This piece joins the screw of a fruit press to the swivelling plate below it, and stops the screw's upward travel against the nut, 22 mm across. Make 10,000 a year.

Datum: the top face of the plastic thrust pad that it holds, on the axis.
- Pad: 30 mm across, 9.3 mm high. A snap barb, 30.7 mm across, fills its top 1.7 mm. It has an 11 mm bore, and a 3 mm slit from there to its outside.
- Screw: a 13.3 mm journal, 11 mm long, with a 4 mm cross hole 5 mm from its tip for a 30 mm spring pin.
- Plate hub: a 24.5 mm head enters from below. Its flange, 54 mm across, lies at -16.5 mm and tilts 5° about a point at -21.2 mm.
- Retaining clip: two straight legs of 2.5 mm wire, 18.5 mm apart inside, centred at -11.25 mm, pushed in from the side.

Thrust is 4.5 kN, 11 kN at worst. It works just above the pulp and must not trap juice.

It is a turned piece with a socket above and a bell below, in polished 304 for the juice. The bell opens downward, so it drains.

The 13.5 mm socket is 10 mm deep, and the journal's tip pushes on its floor. Thrust thus goes straight through a 4 mm roof into the pad, and the pin carries only torque and lifting. A 6 mm hole in the roof can't drain the socket, as the journal's tip covers it, and juice would stay in the 0.1 mm gap round the journal. A groove to the hole wouldn't empty it, as surface tension can hold juice some 100 mm high in so narrow a gap. So the gap is filled: the journal is wiped free of grease and set in food-grade silicone sealant, and the hollow pin is filled too, once it is in. The hole lets out air and surplus sealant as the journal goes in, and is then filled flush from below, through the pad's bore, before the hub is fitted. The sealant goes on the socket's wall, not its floor, so that the tip bears on steel: on 91 mm², at 121 MPa under 11 kN, which 304 stands.

The bell is 35 mm outside with a 30 mm bore, 14.5 mm deep. That leaves 2 mm above the hub's flange; at 5° the flange rises 1.5 mm under the bell's edge, so they don't touch. A 31 mm groove, 2 mm wide, at the roof takes the barb.

Two slots, 2.8 mm high, are milled across the wall for the clip's legs, 2 mm above the mouth. The upper part is 30 mm across, so the pin ends flush, and its flat top meets the nut.

The part in CadQuery (millimetres):

```python
"""Stop collar. The spindle's tip pushes on the socket's floor; the top face meets the nut at the top of the stroke.

The origin is at the bell's mouth, with z up; the brief's datum, the pad's top face, lies at z = 14.5.
STOP_TOP and the names in _Z are heights in the press, above the table; only their differences count here.
"""

import cadquery as cq

STOP_D, STOP_TOP = 30, 247
SOCKET_D, SOCKET_L, ROOF_T, VENT_D = 13.5, 10, 4, 6
BELL_D = 35
BELL_BORE = 30
BELL_DEPTH = 14.5
BELL_LIP = 2
GROOVE_D = 31
GROOVE_W = 2
CLIP_SLOT = 2.8
CLIP_WIRE = 2.5
CLIP_W = 21
SPRING_PIN_D = 4  # nominal diameter: that of the drilled hole
CHAMFER = 0.5
PIN_Z = STOP_TOP - SOCKET_L / 2
TIP_Z = STOP_TOP - SOCKET_L
ROOF_Z = TIP_Z - ROOF_T
BELL_Z = ROOF_Z - BELL_DEPTH

collar = (
    cq.Workplane("XY")
    .circle(BELL_D / 2)
    .extrude(TIP_Z - BELL_Z)
    .faces(">Z")
    .edges()
    .chamfer((BELL_D - STOP_D) / 2)
    .faces(">Z")
    .workplane()
    .circle(STOP_D / 2)
    .extrude(STOP_TOP - TIP_Z)
    .faces("<Z or >Z")
    .edges()
    .chamfer(CHAMFER)
)
collar = collar.faces(">Z").workplane().cskHole(SOCKET_D, SOCKET_D + 2 * CHAMFER, 90, SOCKET_L)
collar = collar.faces("<Z").workplane().cskHole(BELL_BORE, BELL_BORE + 2 * CHAMFER, 90, BELL_DEPTH)

# groove for the pad's barb
groove = cq.Workplane("XY", origin=(0, 0, BELL_DEPTH - GROOVE_W)).circle(GROOVE_D / 2).extrude(GROOVE_W)
# lets out air and surplus sealant as the journal is set in the socket; then filled flush with sealant
vent = cq.Workplane("XY").circle(VENT_D / 2).extrude(STOP_TOP - BELL_Z)
spring_pin = (
    cq.Workplane("YZ", origin=(0, 0, PIN_Z - BELL_Z))
    .circle(SPRING_PIN_D / 2)
    .extrude(BELL_D, both=True)
)
# slots for the clip's legs
slots = (
    cq.Workplane("XY", origin=(0, 0, BELL_LIP))
    .rarray(1, CLIP_W - CLIP_WIRE + BELL_D, 1, 2)
    .rect(BELL_D, BELL_D)
    .extrude(CLIP_SLOT)
)

result = collar.cut(groove).cut(vent).cut(spring_pin).cut(slots)
```
